- Reaches under a 200 mm wafer and carries it in a vacuum chamber. Coordinates (x, z) are in mm from the robot's vertical axis.
- Wafer centre: (289.5, 142.5); mass 0.053 to 0.13 kg.
- Three pads, 8 mm across, each held by an M2 countersunk screw from below, at (344, 130), (262, 98.5) and (256.5, 186).
- Root: clamped between flat faces 20 mm wide, along a line that starts at (0, 107.5) and rises at 25°. Along it lie M4 screws at 40.5, 67.5 and 94.5 mm and 3 mm dowels at 51 and 81 mm. The clamp ends at 107.5 mm; a block fills everything inside x = 27.5.
- If the tip is caught, it sees about 121 N sideways.
- Wafers must lie level; shims can correct a steady sag.
- 60 a year.

Between clamp and wafer centre the blade hangs free for 192 mm. Taken as a straight strip 20 x 4 mm, it would sag 1.28 N x 192³ / (3 x 71,700 x 107) = 0.4 mm under the heaviest wafer. But it narrows to 16 mm before the hook and 10 mm in it, and its bow off the straight line twists it. With bending and twist added up along its path, it sags about 0.6 mm at the wafer's centre, 0.9 mm at the pad at (344, 130) and 0.35 mm at the one at (256.5, 186): a tilt of 0.55 mm. Under a 53 g wafer the tilt is 0.55 x 53 / 130 = 0.22 mm. Only the sag from the blade's own weight is steady, and shims under the pads can take that out. Set midway between the two wafers, they leave (0.55 - 0.22) / 2 = 0.17 mm of tilt either way.

The end is an open hook, 10 mm wide on a 52 mm radius, which passes under all three pads. A caught tip loads the hook's bend at about 121 x 103 / 67 = 186 MPa. 7075 takes this with a wide margin, so a knock shouldn't leave it bent.

One dowel hole is reamed. The other is a slot, 1 mm longer than its pin and pointing at the first, so small errors in pitch don't strain the blade.

Flatness matters more than outline. It is milled all over from stress-relieved plate, flat within 0.1 mm, and black nickel gives a conducting surface with little outgassing.

The model, in CadQuery:

```python
"""Right blade. Milled all over from stress-relieved plate, flat within 0.1, with its edges broken.

x and z are level, from the robot's axis; y points up, and the blade's underside is y = 0.
"""

from math import acos, cos, hypot, radians, sin, tan
import cadquery as cq

DOWEL_TRAVEL, DOWEL_PLAY = 1, 0.03  # of two dowels, one stands in a slot so much longer and wider than it, which points at the other
YOKE_W = 55
V_APEX, V_ANGLE, SHANK_W, BLADE_T = 107.5, 25, 20, 4
BLADE_SCREWS, BLADE_DOWELS = (40.5, 67.5, 94.5), (51, 81)  # along the shank from the apex of the V
CROWN, CROWN_R, CROWN_RISE, CROWN_FALL = (197.5, 187.5), 37, 62, -32
THROAT, THROAT_R, THROAT_RISE = (199.5, 192.5), 16, 68
HOOK, HOOK_R, HOOK_W, HOOK_OPEN, TIP_L = (289.5, 142.5), 52, 10, 55, 22
PAD_SPOTS = ((344, 130), (262, 98.5), (256.5, 186))
CLEARANCE = {2: 2.4, 2.5: 2.9, 3: 3.4, 4: 4.5, 5: 5.5, 6: 6.6, 8: 9}


def polar(r, angle, centre=(0, 0)):
    return centre[0] + r * cos(radians(angle)), centre[1] + r * sin(radians(angle))


def crossing(p, angle_p, q, angle_q):
    """Where two lines meet, each given by a point and an angle."""
    (ux, uy), (vx, vy) = polar(1, angle_p), polar(1, angle_q)
    return polar(((q[0] - p[0]) * vy - (q[1] - p[1]) * vx) / (ux * vy - uy * vx), angle_p, p)


def rounded(corners):
    """A closed outline in x and z through corners (u, v, radius)."""
    spots, ends = [cq.Vector(u, v) for u, v, r in corners], []
    for k, (spot, (u, v, r)) in enumerate(zip(spots, corners)):
        back, on = (spots[k - 1] - spot).normalized(), (spots[(k + 1) % len(spots)] - spot).normalized()
        half = acos(back.dot(on)) / 2
        ends.append((spot + back * (r / tan(half)), spot + (back + on).normalized() * (r / sin(half) - r), spot + on * (r / tan(half))))
    last = ends[-1][2]
    outline = cq.Workplane("XZ").moveTo(last.x, last.y)
    for start, middle, end in ends:
        if (start - last).Length > 1e-6:
            outline = outline.lineTo(start.x, start.y)
        outline = outline.threePointArc(middle, end)
        last = end
    return outline.close()


def shank(along, across):
    """A spot (x, z) on the right leg of the V."""
    return polar(across, V_ANGLE + 90, polar(along, V_ANGLE, (0, V_APEX)))


LOW_EDGE, HIGH_EDGE = shank(0, -SHANK_W / 2), shank(0, SHANK_W / 2)


def blade_outline():
    """Shank, crown over the throat, heel, and the hook with its straight tip."""
    inner, outer, root = HOOK_R - HOOK_W / 2, HOOK_R + HOOK_W / 2, (YOKE_W / 2 + 0.6, 0)
    crown_up, crown_down = polar(CROWN_R, CROWN_RISE + 90, CROWN), polar(CROWN_R, CROWN_FALL + 90, CROWN)
    throat_up, throat_down = polar(THROAT_R, THROAT_RISE + 90, THROAT), polar(THROAT_R, CROWN_FALL + 90, THROAT)
    heel, back = polar(inner, HOOK_OPEN + 90, HOOK), polar(outer, HOOK_OPEN + 90, HOOK)

    def bend(r):
        return [(*polar(r * hypot(1, 1), HOOK_OPEN + turn, HOOK), r) for turn in (135, 225)]

    def tip(r):
        return (*polar(TIP_L + HOOK_W / 2, HOOK_OPEN, polar(r, HOOK_OPEN - 90, HOOK)), HOOK_W / 2)

    return rounded([(*crossing(HIGH_EDGE, V_ANGLE, root, 90), 2), (*crossing(HIGH_EDGE, V_ANGLE, crown_up, CROWN_RISE), 20),
                    (*crossing(crown_up, CROWN_RISE, crown_down, CROWN_FALL), CROWN_R),
                    (*crossing(crown_down, CROWN_FALL, heel, HOOK_OPEN), 4), *bend(inner), tip(inner), tip(outer), *reversed(bend(outer)),
                    (*crossing(back, HOOK_OPEN, throat_down, CROWN_FALL), 7), (*crossing(throat_down, CROWN_FALL, throat_up, THROAT_RISE), THROAT_R),
                    (*crossing(throat_up, THROAT_RISE, LOW_EDGE, V_ANGLE), 45), (*crossing(LOW_EDGE, V_ANGLE, root, 90), 2)])


piece = blade_outline().extrude(-BLADE_T)

# the holes, all from the underside
result = (
    piece
    .pushPoints([shank(BLADE_DOWELS[1], 0)])  # within the clamped length
    .slot2D(3 + DOWEL_TRAVEL, 3 + DOWEL_PLAY, V_ANGLE)
    .cutBlind(-BLADE_T)
    .pushPoints([shank(s, 0) for s in BLADE_SCREWS])
    .hole(CLEARANCE[4])
    .pushPoints([shank(BLADE_DOWELS[0], 0)])
    .hole(3)
    .pushPoints(PAD_SPOTS)
    .cskHole(CLEARANCE[2], 2.24 * 2, 90)
)
```
